- This beam stands on the two left legs of a crop robot, left as seen by someone who stands in front of it and faces it, and carries two cross rails.
- Datum: its mid-length and centreline; + is toward the rear.
- Ends: a 6 mm thick end piece stands at each end, with its outer face at ±570 mm.
- Slide plates: at -540 and +300 mm, 56 mm wide. They bear on the top face, 30 mm up, and on the inboard side, 20 mm out. M6 screws stand at ±11 mm along the beam, one row on top and two at the side, 18 mm above and below the centreline.
- Leg brackets: one M6 from below at ±522 mm, on a face 30 mm down.
- Cable clip: one M6 inboard, at +460 mm and 18 mm up.
- Load: 115 N sideways at the rear wheel's ground contact, up to 1,082 mm below the centreline. Twist must stay small.
- Outdoors. 10 a year.

Torsion rules here: 115 N x 1,082 mm = 124 N m. An open section of this size would twist far too much, so I take closed rectangular tube, 40 x 60 x 3 in 6061-T6. Its torsion constant is 4 x 2,109² x 3 / 188 = 284,000 mm⁴, and the shear stress about 10 MPa.

It is sawn to 1,128 mm, which leaves 6 mm at each end for the end pieces. They are welded in.

A 3 mm wall holds only three turns of an M6 thread, and no nut can be held inside. Fifteen 9 mm holes therefore take rivet nuts. They are countersunk to 12 mm so that the plates bear flat. The holes are drilled in a jig after welding, then the whole is anodised. Two 5 mm holes in the underside, at ±488 mm, drain the closed tube.

The part in CadQuery (millimetres):

```python
"""Left beam, as seen when facing the robot from the front: +x is inboard, +y toward the rear, z up."""

import cadquery as cq

WHEELBASE = 1200
NEAR_Y = -540
BAY = 280
PORTAL_Y = [NEAR_Y + k * BAY for k in range(4)]
FAR_Y = PORTAL_Y[-1]
BEAM_W, BEAM_H, BEAM_WALL, BEAM_DRAIN = 40, 60, 3, 5
BEAM_FLANGE = 6
SCREW_ROW = 18
RIVET_NUT_D = 9
RIVET_NUT_HEAD = 12
PLATE_SCREW_Y = 11
HOUSING_BACK = 14
STIFFENER_T = 16
STIFFENER_L = 76
TOE_SCREW_Y = 78
BEAM_END = HOUSING_BACK + STIFFENER_T
BEAM_L = WHEELBASE - 2 * (BEAM_END + BEAM_FLANGE)
CONNECTOR_Y = 460
DOWN = (0, 0, -1)
RIGHT = (1, 0, 0)

rows = [rail + s * PLATE_SCREW_Y for rail in (NEAR_Y, FAR_Y) for s in (-1, 1)]
side_nuts = [(y, z) for y in rows for z in (-SCREW_ROW, SCREW_ROW)] + [(CONNECTOR_Y, SCREW_ROW)]
toe_nuts = [(0, s * (WHEELBASE / 2 - TOE_SCREW_Y)) for s in (-1, 1)]
BEAM_DRAINS = [(0, s * (BEAM_L / 2 - STIFFENER_L)) for s in (-1, 1)]

top = cq.Workplane("XY", origin=(0, 0, BEAM_H / 2))
side = cq.Workplane("YZ", origin=(BEAM_W / 2, 0, 0))
bottom = cq.Workplane(cq.Plane((0, 0, -BEAM_H / 2), RIGHT, DOWN))

beam = (
    cq.Workplane("XZ")
    .rect(BEAM_W, BEAM_H)
    .rect(BEAM_W - 2 * BEAM_WALL, BEAM_H - 2 * BEAM_WALL)
    .extrude(BEAM_L / 2, both=True)
    .copyWorkplane(top)
    .pushPoints([(0, y) for y in rows])
    .cskHole(RIVET_NUT_D, RIVET_NUT_HEAD, 90, depth=BEAM_WALL)
    .copyWorkplane(side)
    .pushPoints(side_nuts)
    .cskHole(RIVET_NUT_D, RIVET_NUT_HEAD, 90, depth=BEAM_WALL)
    .copyWorkplane(bottom)
    .pushPoints(toe_nuts)
    .cskHole(RIVET_NUT_D, RIVET_NUT_HEAD, 90, depth=BEAM_WALL)
    .copyWorkplane(bottom)
    .pushPoints(BEAM_DRAINS)
    .hole(BEAM_DRAIN, depth=BEAM_WALL)
)

result = beam
```
